Design the lower half of a pool robot's watertight housing. Datum: x back from the wheel axis, ±y from the middle, z up from the pool floor, mm.

It stands on the frame's floor, z 13, and is fixed on posts at 152/100/61 and 208/100/61. A lid closes it at z 64, held at x/y 83/24, 83/70, 130/98, 180/98, 235/98, 274/29 and 274/62.

Inside go:
- a battery, 57 x 136 x 39, centred on x 169, bottom at z 20.5
- a circuit board, fixed at 207.5/70 and 252.5/70, z 24
- motor brackets, fixed at 103/74 and 133/74, z 23.

On each side a 10 mm shaft leaves along x 111, z 43, through a bush 16 across and 10 long, from y 95, then two seals 18 across and 5 wide each. A coupling 15 across, from y 78.6 to 94.6, joins the shaft to its motor.

It has to stay dry 2.5 m down in chlorinated water. 20,000 a year.

A box that mustn't leak wants few joints, so it is one PC-ABS moulding with 3.5 mm walls, 171 x 176 mm in plan, with corners of 12 mm radius.

The rim has a groove 2.3 mm deep for a 3 mm soft cord, squeezed by 23%. The lid's screws stand outside it, so their holes can't leak inward. All screw holes inside are blind, and their bosses run on below as feet on the frame's floor.

At 2.5 m the water presses on the lid with 0.025 x 171 x 176 = 750 N. Four walls at the battery's long sides rise to 0.1 mm below the lid and prop it against the floor. They also keep the battery in place.

Bush and seals sit in one housing on each side, formed by a single core pin, so they share one axis. A slide carries that pin and shapes the housing's outside, which lies under the rim; everything else draws along z.

CAD program (CadQuery, mm):

```python
"""Dry box."""

import math
import cadquery as cq

DRAFT, LEAST_DRAFT = 1, 0.6
MID = (3.5, 2.8, 3.9, 7.4)
SMALL = (2.9, 2.3, 3.3, 6.2)
MOTOR = (111, 43)
MOTOR_Y = 63
SEAL_BUSH = (10, 16, 10)
SEAL_BUSH_Y = 95
DRIVE_SEAL = (10, 18, 5)
FLOOR_TOP = 13
BOX_X = 178.5
BOX_SIZE = (171, 176)
BOX_R = 12
BOX_WALL = 3.5
BOX_Z = 15.5
BOX_TOP = 64
CHANNEL_Z = 59
EAR_Z = 61
LID_SCREWS = [(x, s * y) for x, y in ((130, 98), (180, 98), (235, 98), (83, 24), (83, 70), (274, 29), (274, 62)) for s in (-1, 1)]
BOX_EARS = [(x, s * 100) for x in (152, 208) for s in (-1, 1)]
BRACKET_Z = 23
BRACKET_HOLES = (15, 11)
PACK_X = 169
PACK_SIZE = (57, 136, 39)
PACK_Z = 20.5
BOARD_AT = (230, 0, 24)
BOARD_HOLES = [(a * 22.5, b * 70) for a in (-1, 1) for b in (-1, 1)]
GEAR_MOTOR_SPUR_OFF = 7  # shaft from the gearbox's middle


def turned(*profile):
    """A solid of revolution about z through (radius, z) corners."""
    return cq.Workplane("XZ").polyline(profile).close().revolve(360, (0, 0, 0), (0, 1, 0))


def rod(d, z0, z1, draft=0.0):
    """A round of diameter d at z0 that narrows toward z1 by the draft."""
    return turned((0, z0), (d / 2, z0), (d / 2 - abs(z1 - z0) * math.tan(math.radians(draft)), z1), (0, z1))


def box_plan(grow):
    return cq.Sketch().rect(BOX_SIZE[0] + 2 * grow, BOX_SIZE[1] + 2 * grow).vertices().fillet(BOX_R + grow).reset()


def prism(grow, z0, z1, draft=0.0):
    """The box's plan, grown, raised or sunk from z0 to z1; it narrows on the way by the draft."""
    base = cq.Workplane("XY", origin=(BOX_X, 0, z0))
    if not draft:
        return base.placeSketch(box_plan(grow)).extrude(z1 - z0)
    less = abs(z1 - z0) * math.tan(math.radians(draft))
    far = box_plan(grow - less).moved(cq.Location((0, 0, z1 - z0)))
    return base.placeSketch(box_plan(grow), far).loft(ruled=True)


def block(xs, ys, zs, draft):
    """A box between two x, two y and two z, narrowing from the first z to the second."""
    less = abs(zs[1] - zs[0]) * math.tan(math.radians(draft))
    length, width = abs(xs[1] - xs[0]), abs(ys[1] - ys[0])
    return (
        cq.Workplane("XY", origin=(sum(xs) / 2, sum(ys) / 2, zs[0]))
        .rect(length, width)
        .workplane(offset=zs[1] - zs[0])
        .rect(length - 2 * less, width - 2 * less)
        .loft(ruled=True)
    )


def drawn(depth):
    """What a wall of that depth leans by the least draft."""
    return depth * math.tan(math.radians(LEAST_DRAFT))


def boss(screw, tip, root):
    """A boss for that screw, with draft from its root to its tip."""
    return rod(screw[3], tip, root, -0.8)


def pilot(screw, tip, floor):
    """The boss's hole, with a lead-in. It has its size halfway down."""
    r, taper = screw[1] / 2, drawn((tip - floor) / 2)
    return turned((0, tip + 1), (r + 0.45, tip + 1), (r + 0.45, tip), (r + taper, tip - 0.5), (r - taper, floor), (0, floor))


def placed(part, spots):
    """Copies of a part at points or frames."""
    return cq.Workplane("XY").pushPoints(spots).eachpoint(lambda loc: part.val().moved(loc))


def on_axle(part):
    """A part about z, laid on the motor's cross axis on both sides."""
    return part.rotate((0, 0, 0), (1, 0, 0), -90).translate((MOTOR[0], 0, MOTOR[1])).mirror("XZ", union=True)


GEARBOX_X = MOTOR[0] + GEAR_MOTOR_SPUR_OFF
SEAL_Y = SEAL_BUSH_Y + SEAL_BUSH[2]


def bracket_screws():
    return [(GEARBOX_X + a * BRACKET_HOLES[0], s * (MOTOR_Y + BRACKET_HOLES[1])) for s in (-1, 1) for a in (-1, 1)]


def lid_lugs():
    """A frame at each of the lid's screws, whose x points to the box."""
    return [
        cq.Location((x, y, 0), (0, 0, 1), -math.copysign(90, y) if abs(y) > BOX_SIZE[1] / 2 else 180 * (x > BOX_X))
        for x, y in LID_SCREWS
    ]


def seal_bore():
    """Room for the coupling, then the seats of the bush and of two seals, on one core pin."""
    bush, seal, end = SEAL_BUSH[1] / 2, DRIVE_SEAL[1] / 2, SEAL_Y + 2 * DRIVE_SEAL[2]
    return turned((0, 80), (bush - drawn(SEAL_BUSH_Y - 80), 80), (bush, SEAL_BUSH_Y), (bush, SEAL_Y), (seal, SEAL_Y), (seal, end), (seal + 0.35, end + 1), (seal + 0.35, end + 2), (0, end + 2))


floor, boards = BOX_Z + BOX_WALL, [(BOARD_AT[0] + x, y) for x, y in BOARD_HOLES]

box = prism(0, BOX_TOP, BOX_Z, DRAFT).union(prism(6.2, BOX_TOP, CHANNEL_Z, DRAFT))
lug = (
    boss(MID, BOX_TOP - 12, BOX_TOP)
    .union(block((0, 7), (-3.4, 3.4), (BOX_TOP, CHANNEL_Z), DRAFT))
    .union(block((2, 11.5), (-1.2, 1.2), (CHANNEL_Z + 1, BOX_TOP - 11.5), DRAFT))
)
box = box.union(placed(lug, lid_lugs()))
ears = (
    cq.Workplane("XY", origin=(0, 0, EAR_Z))
    .pushPoints([(x, y - math.copysign(2, y)) for x, y in BOX_EARS])
    .placeSketch(cq.Sketch().rect(11, 14).vertices().fillet(3).reset())
    .extrude(BOX_TOP - EAR_Z)
)
box = box.union(ears)
box = box.cut(prism(-BOX_WALL, BOX_TOP, floor, DRAFT))
box = box.cut(prism(3.9, BOX_TOP - 2.3, BOX_TOP + 1).cut(prism(0, BOX_TOP - 3, BOX_TOP + 2)))  # the O-ring's groove
box = box.cut(placed(pilot(MID, BOX_TOP, BOX_TOP - 13), LID_SCREWS))
box = box.cut(placed(rod(MID[2], EAR_Z - 1, BOX_TOP + 1), BOX_EARS))

for spots, tip, bottom in ((bracket_screws(), BRACKET_Z, 14.4), (boards, BOARD_AT[2], 15)):
    box = box.union(placed(boss(SMALL, tip, BOX_Z + 1), spots))
    box = box.union(placed(boss(SMALL, FLOOR_TOP, BOX_Z + 1), spots))
    box = box.cut(placed(pilot(SMALL, tip, bottom), spots))
box = box.union(rod(7, BOX_Z + 1, FLOOR_TOP, 3).translate((BOX_X, 0, 0)))  # the foot that takes the sprue

length, width, _ = PACK_SIZE  # the pack's cradle; its long walls prop lid and floor apart against the water
ribs = (
    cq.Workplane("XY", origin=(PACK_X, 0, floor - 1))
    .pushPoints([(0, y) for y in (-50, -17, 17, 50)])
    .rect(40, 2)
    .extrude(PACK_Z - floor + 1)
)
walls = block((PACK_X - 18, PACK_X + 18), (width / 2 + 0.2, width / 2 + 2.4), (floor - 1, 36), 0.6)
for a, ys in ((-1, (26, 61)), (1, (48, 72))):
    walls = walls.union(block((PACK_X + a * (length / 2 + 0.3), PACK_X + a * (length / 2 + 3.5)), ys, (floor - 1, BOX_TOP - 0.1), 0.6))
box = box.union(ribs).union(walls.mirror("XZ", union=True))

box = box.union(on_axle(rod(DRIVE_SEAL[1] + 5, BOX_SIZE[1] / 2 - 2.5, SEAL_Y + 2 * DRIVE_SEAL[2] + 1, LEAST_DRAFT)))
box = box.cut(on_axle(seal_bore()))

result = box
```
